This plate is the lower half of a six-rotor drone's hub: six arms, every 60° from 0°, sit in clamps 28 mm wide and 8 mm long, centred 70 and 120 mm from the hub's axis, each with M3 screws 10.5 mm to both sides of the arm (the clamp is slit on the side anticlockwise of the arm, seen from above, and the screw there pinches it), plus an M3 key screw on the arm's line at 70 mm, and a similar plate lies 20 mm above. It also carries six M4 posts on the arm lines at 95 mm; at 33 mm, three M3 spacers (0, 120, 240°) and three rubber dampers for 5 mm holes (60, 180, 300°); and underneath, midway between arms at 98 mm, six controllers, 44 mm radially by 24, each with a 3.6 × 1.2 mm tie round it. Two sleeves with the batteries' leads, 21.4 mm across by 10.4 mm radially, pass through the plate at 90° and 270°, centred 66 mm out and 6 mm anticlockwise of those lines; the motors' and flight board's leads pass down midway between the arms, about 50 to 65 mm out. Full thrust pushes each outer clamp up with 107 N and each inner one down with 87 N; there is room to 170 mm radius, and we need 150 a year.

The plate must join twelve clamps stiffly and weigh little. It is flat, so I cut it by laser from 6061-T6, 1.5 mm thick, and anodise it.

The worst place is the bay between an arm's two clamps. The plates share 107 N, so each bends by about 53 N × 21 mm = 1.1 N m. Across the 28 mm that a clamp covers, that is about 106 MPa against a yield near 275. Sheet of 1 mm would see about 240 MPa, too close for hard use.

The outline runs straight from arm to arm, 128 mm out at each. Material goes where no screw needs it: a 44 mm eye, six windows of 28 × 38 mm between the arms, and two slots of 32 × 14 mm beside each controller. The windows also let the sleeves and leads through. Between neighbouring windows 15.8 mm remains. Small slots, 5 × 2.2 mm, pass the ties. Holes on the clamps' fixed side are 3.2 mm and locate them; those for the pinch and key screws are 3.4 mm.

The part in CadQuery (millimetres):

```python
"""Lower plate."""

import math

import cadquery as cq

ROTORS = 6
STEP = 360 / ROTORS
GAP = STEP / 2  # from an arm to the web beside it
PLATE_T = 1.5
CLAMP_RADII = (70, 120)
BOLT_Y = 10.5
HUB_R = 128
HUB_TONGUE_W = 34
HUB_WINDOW_R, HUB_WINDOW = 59, (28, 38)
LOWER_EYE_D, LOWER_SLOT, LOWER_SLOT_Y = 44, (32, 14), 26  # windows that lighten the plates
POST_R = 95
ESC_R, ESC_SIZE = 98, (44, 24, 9)
TIE = (3.6, 1.2, (6.2, 6.4, 4.6))
STACK_R = 33
STACK_ANGLES = (0, 120, 240)
DAMPER_NECK_D = 5
M3_CLOSE = 3.2
M3_CLEAR = 3.4
M4_CLEAR = 4.5


def spun(points, angles):
    turns = [(math.cos(math.radians(a)), math.sin(math.radians(a))) for a in angles]
    return [(x * c - y * s, x * s + y * c) for c, s in turns for x, y in points]


ARMS = [k * STEP for k in range(ROTORS)]
FIXED_SIDES, SLIT_SIDES = (spun([(r, y) for r in CLAMP_RADII], ARMS) for y in (-BOLT_Y, BOLT_Y))  # the clamps' screws
KEY_SCREWS = spun([(CLAMP_RADII[0], 0)], ARMS)
POSTS = spun([(POST_R, 0)], ARMS)
STACK = spun([(STACK_R, 0)], STACK_ANGLES)
DAMPERS = spun(STACK, [STEP])
TIE_Y = (ESC_SIZE[1] + TIE[1]) / 2


def web_openings():
    window = (
        cq.Workplane("XY")
        .center(HUB_WINDOW_R, 0)
        .rect(*HUB_WINDOW)
        .extrude(PLATE_T)
        .edges("|Z")
        .fillet(5)
    )
    # slots for the tie round a speed controller
    ties = (
        cq.Workplane("XY")
        .pushPoints([(ESC_R, TIE_Y), (ESC_R, -TIE_Y)])
        .rect(TIE[0] + 1.4, TIE[1] + 1)
        .extrude(PLATE_T)
        .edges("|Z")
        .fillet(0.5)
    )
    slots = (
        cq.Workplane("XY")
        .pushPoints([(ESC_R, LOWER_SLOT_Y), (ESC_R, -LOWER_SLOT_Y)])
        .slot2D(*LOWER_SLOT)
        .extrude(PLATE_T)
    )
    return window.union(ties).union(slots)


plate = (
    cq.Workplane("XY")
    .polyline(spun([(HUB_R, -HUB_TONGUE_W / 2), (HUB_R, HUB_TONGUE_W / 2)], ARMS))
    .close()
    .extrude(PLATE_T)
    .edges("|Z")
    .fillet(8)
)

openings = web_openings()
for arm in ARMS:
    plate = plate.cut(openings.rotate((0, 0, 0), (0, 0, 1), arm + GAP))

result = (
    plate.faces(">Z")
    .workplane(origin=(0, 0, 0))
    .hole(LOWER_EYE_D)
    .pushPoints(FIXED_SIDES)
    .hole(M3_CLOSE)
    .pushPoints(SLIT_SIDES + KEY_SCREWS + STACK)
    .hole(M3_CLEAR)
    .pushPoints(DAMPERS)
    .hole(DAMPER_NECK_D)
    .pushPoints(POSTS)
    .hole(M4_CLEAR)
)
```
